Lower housing and nose of a pluggable copper network plug. Datum, mm: x forward from cage stop, y from middle, z up from body underside.
- Cage: body 13.55 × 8.55, nose x 47.5; underside open 11.9 wide from x 37.1; head 14.0 wide at most.
- Card: 11.4 × 1.0, underside z 2.25, x 14.3 to 44.3; side notches R1.05 at x 34.
- Cover: meets at z 4.3; hook 9.8 wide, z 6.55 to 7.55, reaches x 38.4. M1.6 screws at x -5, y ±4.15, tips z 1.3.
- Latch rocker below: 1.5 pin at x -4.6, z -0.4; swings 8°; tongue 3.4 wide, wing 13.4.
- Springs Ø2 at x -1.8, y ±4.25 press it down.
- Latch yoke, 0.5 strip, straddles the head on the same pin: 12.4 wide inside, 13.4 outside; tilts 8.9°.
- Cable axis z 4.3: crimp ring Ø5 bears rearward at x -6.2; boot flange 10 × 5.7, x -8 to -6.9; conductive O-ring 4 × 0.6 on the Ø4.2 braid at x -3.25.
- Grounding collar, 0.15 strip, x 0.35 to 8.7.
- Label, 0.1 thick, over the seam on the -y side, x 9.9 to 35.9, flush with the body.
- Cable pull 90 N, reacted at the pin.
- 600,000 a year.

The part must screen, carry 90 N and hold many small seats in place, 600,000 times a year. That calls for zinc, hot-chamber die cast and nickel plated.

The nose is closed on top by a 1 mm hood, which takes the cover's hook. The hood lies straight above the bottom opening, so the die needs no slide. The floor is 0.9 mm thick, and 0.7 mm under the collar. A 1.2 mm ramp behind the opening lifts the floor 0.3 mm over the cage's lip.

Ledges carry the card by its bare edges, and two posts enter its notches with 0.1 mm play. The rocker's pocket opens downward, and its roof stops the swing above the latch post.

The pivot hole is drilled at 1.55 mm. Its centre lies 0.025 mm above the pin's axis, because the springs press the pin to the bottom of the hole. The collar's seat is sunk 0.2 mm, with a deeper groove for its finger tips and a hollow under its weld.

CAD program (CadQuery, mm):

```python
"""Shell. The lower casting, with the nose, which tapers on all four sides."""

import cadquery as cq
from math import cos, radians, sin, tan

WIDE, HIGH, NOSE, NOSE_W, NOSE_TAPER = 13.55, 8.55, 47.5, 13.1, 2
OPEN_FROM, OPEN_W, RAMP_L = 37.1, 12, 1.2  # bottom opening for the host's connector and the ramp behind it
SPLIT = 4.3
SEAM = 37.4
TAPER_FROM, TIP_TOP, TIP_BOTTOM, CHEEK_BOTTOM, LIP_BOTTOM = 42, 7.1, 1, 0.3, 5.2
DRAFT, EDGE, WALL, HOOD, PLAY = 1, 0.45, 0.9, 1, 0.1
COLLAR_END, COLLAR_SINK = 8.8, 0.2
GROOVE_END, GROOVE_DEEP = 1.7, 0.5  # the tips of the collar's fingers sink freely into this groove
LABEL_FROM = 9.6
LABEL_T = 0.1
ROOM_FROM = 6.3
ROOM_TO = OPEN_FROM - 1
ROOM_W = 11.8
DUCT_W, DUCT_H = 4, 1.4
HEAD_L = 8.8
HEAD_W = 13.9
FLANK_W = 12.2
HEAD_DROP = 1.8
STOP_T = 0.6
HEAD_FRONT = (SPLIT + HEAD_DROP) * tan(radians(DRAFT))  # the stop face leans back to x = 0
SCREW_X = -5
SCREW_Y = 4.15
SCREW_SEAT = 6.3
SCREW_L = 5
PILOT_D, PILOT_FLOOR = 1.45, SCREW_SEAT - SCREW_L - 0.5  # cored holes in which the screws form their threads
PIVOT_X = -4.6
PIVOT_Z = -0.4
PIVOT_D = 1.5
PIVOT_BORE = 1.55
SAG = (PIVOT_BORE - PIVOT_D) / 2  # the springs press the rocker down on the pin, and the pin down in the shell
SHELL_BORE_Z = PIVOT_Z + SAG
POST_X = 2.55
ROCKER_T = 1.5
TONGUE_W = 3.4
TONGUE_END = 5.25
HUB_R = 1.3
HUB_W = 5.4
WING_REAR = -2.8
WING_FRONT = -0.85
WING_TOP = 0.5
WING_X, WING_ROOF, LAND_W, SWING = (WING_REAR + WING_FRONT) / 2, 1.15, 5.4, 8
TONGUE_ROOF = PIVOT_Z + (POST_X - PIVOT_X) * sin(radians(SWING)) + (ROCKER_T - PIVOT_Z) * cos(radians(SWING))  # the rocker's stop
SPRING_Y = 4.25
SPRING_D = 2
WELL_X, WELL_D = WING_X - PLAY / 2, SPRING_D + 0.5  # the springs lean back as the rocker turns
YOKE_T = 0.5
COLLAR_R = 0.6
BAND_FROM = 5.8
LAP, LAP_ROOF = 1.6, 0.65  # welded lap underneath, over a hollow that keeps the weld off the zinc
BAND_W = WIDE - 2 * COLLAR_SINK
CARD_REAR = 14.3
CARD_W = 11.4
CARD_T = 1
CARD_Z = 2.25
CARD_TOP = CARD_Z + CARD_T
NOTCH_X, NOTCH_R, LEDGE_L, LEDGE_Y, TRACK_GAP = 34, 1.05, 2.2, 4.7, 0.4
SQUEEZED_D = 4.2
FERRULE_L = 3.4
CRIMP_D = 5
CRIMP_FROM = -6.2
CRIMP_L = 2.5
FERRULE_END, SEAT_D = CRIMP_FROM + FERRULE_L, CRIMP_D + PLAY
NECK_W, NECK_H, NECK_R, FLANGE_FROM, FLANGE_TO, FLANGE_W = 8, 5.7, 2.4, -8, -6.9, 10


def block(x0, x1, wide, z0, z1, y=0, edge=0, corners=0, draft=DRAFT):
    """A drafted block that narrows from z0 to z1. edge rounds its long edges there, corners all but those at z0. With y, a pair of them."""
    long, high = x1 - x0, abs(z1 - z0)
    lean = high * tan(radians(draft))
    root, tip = ("<Z", ">Z") if z1 > z0 else (">Z", "<Z")
    plane = cq.Plane(((x0 + x1) / 2, y, (z0 + z1) / 2), (1, 0, 0), (0, -1 if z1 > z0 else 1, 0))
    part = cq.Workplane(plane).wedge(long, high, wide, lean, lean, long - lean, wide - lean)
    if edge:
        part = part.faces(tip).edges("|X").fillet(edge)
    if corners:
        part = part.edges(f"not {root}").fillet(corners)
    if y:
        part = part.union(part.mirror("XZ"))
    return part


def pins(x, y, d, z0, z1):
    """A pair of drafted round pins that narrow from z0 to z1."""
    high = abs(z1 - z0)
    way = cq.Vector(0, 0, 1 if z1 > z0 else -1)
    pin = cq.Workplane(obj=cq.Solid.makeCone(d / 2, d / 2 - high * tan(radians(DRAFT)), high, cq.Vector(x, y, z0), way))
    return pin.union(pin.mirror("XZ"))


def rod(x0, x1, d):
    """A cylinder on the cable's axis."""
    return cq.Workplane("YZ", origin=(x0, 0, SPLIT)).circle(d / 2).extrude(x1 - x0)


def side_profile(*points):
    """A profile in x and z, extruded across the full width."""
    return cq.Workplane("XZ").polyline(points).close().extrude(WIDE, both=True)


def half_body(face, head_face, end):
    """The outside of one casting, from the split to its face: head, stop flange, groove, collar seat, land and the body, sunk on the label's side."""
    inward = 1 if face < SPLIT else -1
    return (
        block(-HEAD_L, 0, FLANK_W, SPLIT, head_face, edge=YOKE_T)
        .union(block(-STOP_T, HEAD_FRONT, HEAD_W, SPLIT, head_face, edge=YOKE_T))
        .union(block(-STOP_T / 2, BAND_FROM, BAND_W - 2 * GROOVE_DEEP, SPLIT, face + inward * (COLLAR_SINK + GROOVE_DEEP), edge=COLLAR_R))
        .union(block(GROOVE_END, LABEL_FROM - PLAY, BAND_W, SPLIT, face + inward * COLLAR_SINK, edge=COLLAR_R))
        .union(block(COLLAR_END, LABEL_FROM, WIDE, SPLIT, face, edge=EDGE))
        .union(block(COLLAR_END + 0.3, end, WIDE - LABEL_T, SPLIT, face, edge=EDGE).translate((0, LABEL_T / 2, 0)))
    )


def cable_seat(way):
    """The room in the head, up (1) or down (-1) from the split, for boot, jacket, crimp ring, gasket and pairs"""
    top = SPLIT + way * (NECK_H + PLAY) / 2
    return (
        block(-HEAD_L - 0.5, FLANGE_TO - 0.3, NECK_W + PLAY, SPLIT, top, edge=NECK_R)
        .union(block(FLANGE_FROM - PLAY / 2, FLANGE_TO + PLAY / 2, FLANGE_W + PLAY, SPLIT, top, edge=NECK_R))
        .union(rod(FLANGE_FROM, CRIMP_FROM, SQUEEZED_D))  # a pull on the cable draws the ring against this wall
        .union(rod(CRIMP_FROM, FERRULE_END + PLAY, SEAT_D))
        .union(block(CRIMP_FROM + CRIMP_L, ROOM_FROM + 1, DUCT_W, SPLIT, SPLIT + way * DUCT_H / 2, edge=EDGE))
    )


def tray_room():
    """The inside of the shell, less the ledges and posts that locate the card by its bare edges"""
    room = (
        block(ROOM_FROM, SEAM, ROOM_W, SPLIT, WALL, edge=EDGE)
        .cut(block(ROOM_TO, NOSE, WIDE, 0, CARD_Z - TRACK_GAP))
        .cut(block(0, LABEL_FROM, 3 * LAP, 0, LAP_ROOF + 0.7))
    )
    for x0, x1 in ((CARD_REAR, CARD_REAR + LEDGE_L), (NOTCH_X - LEDGE_L, NOSE)):
        room = room.cut(block(x0, x1, WIDE - 2 * LEDGE_Y, 0, CARD_Z, y=WIDE / 2))
    return (
        room.cut(pins(NOTCH_X, CARD_W / 2, 2 * (NOTCH_R - PLAY), CARD_Z, CARD_TOP - PLAY))
        .union(cable_seat(-1))
        .union(pins(WELL_X, SPRING_Y, WELL_D, SPLIT, WING_TOP))
        .union(pins(SCREW_X, SCREW_Y, PILOT_D + PLAY / 2, SPLIT, PILOT_FLOOR))
    )


def nose_room():
    """The room under the hood for the host's connector."""
    return block(OPEN_FROM, NOSE + 1, OPEN_W, 0, HIGH, draft=DRAFT / 2).intersect(
        side_profile((SEAM - 1, 0), (NOSE + 1, 0), (NOSE + 1, LIP_BOTTOM), (NOSE - HOOD, LIP_BOTTOM), (NOSE - HOOD - 0.2, TIP_TOP - 0.7),
                     (TAPER_FROM, HIGH - HOOD), (SEAM - 1, HIGH - HOOD))
    )


def rocker_room():
    """The pocket of the rocker: tail, hub, wing and tongue"""
    return (
        block(-HEAD_L - 0.5, PIVOT_X, TONGUE_W + 0.4, -HEAD_DROP, 0, corners=0.15)
        .union(block(PIVOT_X - HUB_R - 0.25, WING_X, HUB_W + 0.3, -HEAD_DROP, WING_ROOF, corners=0.3))
        .union(block(WING_REAR - 0.3, -STOP_T, HEAD_W + 1, -HEAD_DROP, WING_ROOF, corners=0.3))
        .union(block(WING_X - 0.3, TONGUE_END + 0.35, TONGUE_W + 0.4, -HEAD_DROP, TONGUE_ROOF, corners=0.2))
    )


nose = (
    cq.Workplane("XY", origin=(0, 0, SPLIT))
    .polyline([(SEAM, -WIDE / 2), (NOSE - NOSE_TAPER, -WIDE / 2), (NOSE, -NOSE_W / 2),
               (NOSE, NOSE_W / 2), (NOSE - NOSE_TAPER, WIDE / 2), (SEAM, WIDE / 2)])
    .close()
    .extrude(SPLIT, taper=DRAFT)
    .mirror("XY", (0, 0, SPLIT), union=True)
    .intersect(side_profile((SEAM, CHEEK_BOTTOM), (TAPER_FROM, CHEEK_BOTTOM), (NOSE, TIP_BOTTOM), (NOSE, TIP_TOP), (TAPER_FROM, HIGH), (SEAM, HIGH)))
    .edges()
    .filter(lambda e: e.Center().z > TIP_TOP and e.Center().x > SEAM + 1 and abs(e.Center().y) > 1)
    .fillet(EDGE)
)

part = (
    half_body(0, -HEAD_DROP, SEAM + 0.15)
    .union(nose)
    .union(block(GROOVE_END + 0.2, TONGUE_END, LAND_W, 2 * COLLAR_SINK, 0))  # the cage's tab rests here
    .cut(block(BAND_FROM - 0.5, COLLAR_END + PLAY, 2 * LAP, 0, LAP_ROOF))
    # the floor rides up over the cage's lip
    .cut(side_profile((OPEN_FROM - RAMP_L, 0), (TAPER_FROM, 0), (TAPER_FROM, CHEEK_BOTTOM), (OPEN_FROM, CHEEK_BOTTOM)))
    .cut(tray_room())
    .cut(nose_room())
    .cut(rocker_room())
    .cut(cq.Workplane("XZ", origin=(PIVOT_X, 0, SHELL_BORE_Z)).circle(PIVOT_BORE / 2).extrude(HEAD_W / 2, both=True))
)

result = part
```
